This is one of the two outermost conductors in a four-bar busway section, 660 mm over its ends. Measured from the section's axis and mid-length, a joint pack grips the last 50 mm at each end as a plain blade, 55 x 4 mm, centred 31.5 mm off the axis. Out to 204 mm either way the bar must run straight, 9.75 mm off the axis, clamped against its neighbour. It carries 400 A continuously and 20 kA for one second, after which it may reach 250 °C from a start at 100 °C. Insulating tape is wound tightly over all but the bare ends. We need 3,000 a year.

The blade size fixes the section, so I carry it right through: one length of drawn ETP copper flat, 55 x 4 mm, with no joint to heat up. With its edges rounded to 1 mm, so that they don't cut the tape, it has 219 mm² and runs at 1.8 A/mm². One second at 20 kA adds about 55 to 60 K, which ends near 160 °C.

The bar has to move 21.75 mm sideways between the clamped straight and the blade. I put that offset between 225 and 253 mm from mid-length, at about 38 degrees. Both bends then clear the clamped length, and the straight blade is over 70 mm long for the pack's 50. The bends have a 10 mm centre-line radius, 8 mm inside, which is twice the thickness and gentle for copper. The bar is sawn, bent on a bar bender and tinned, so the contact faces don't tarnish. Both ends are alike, so it fits either way round.

The model, in CadQuery:

```python
"""Outer bar."""

import math

import cadquery as cq

LENGTH = 660  # over the bar tips
BAR_T, BAR_W, BAR_EDGE_R = 4, 55, 1
BAR_BEND_R = 10  # on the centre line
TIP_PITCH = 21
FAN_FROM, FAN_TO = 225, 253
WRAP = 1.25  # ten layers of mica tape all the way between the bare tips
STACK_PITCH = BAR_T + 2 * WRAP
OUTER = 1.5


def both_ways(points):
    """A line and its mirror image across the first axis."""
    return [(u, -v) for u, v in points] + points[::-1]


place = OUTER
tip_x, stack_x = place * TIP_PITCH, place * STACK_PITCH
fan_angle = math.atan2(tip_x - stack_x, FAN_TO - FAN_FROM)


def fan_line(side):
    """x, z of a bar's end, from the tip back into the tight stack, at a distance from the centre line."""
    shift = side * math.tan(fan_angle / 2)
    return [(tip_x + side, LENGTH / 2), (tip_x + side, FAN_TO - shift), (stack_x + side, FAN_FROM - shift)]


def is_bend(edge):
    return abs(edge.Center().z) < LENGTH / 2 - 1


def is_inside(edge):
    return stack_x < edge.Center().x < tip_x


outline = both_ways(fan_line(-BAR_T / 2)) + both_ways(fan_line(BAR_T / 2))[::-1]

result = (
    cq.Workplane("XZ")
    .polyline(outline)
    .close()
    .extrude(BAR_W / 2, both=True)
    # bends, inside and outside
    .edges("|Y")
    .filter(lambda e: is_bend(e) and is_inside(e))
    .fillet(BAR_BEND_R - BAR_T / 2)
    .edges("|Y")
    .filter(lambda e: is_bend(e) and not is_inside(e))
    .fillet(BAR_BEND_R + BAR_T / 2)
    # round long edges
    .faces("|Y")
    .edges("not |X")
    .fillet(BAR_EDGE_R)
)
```
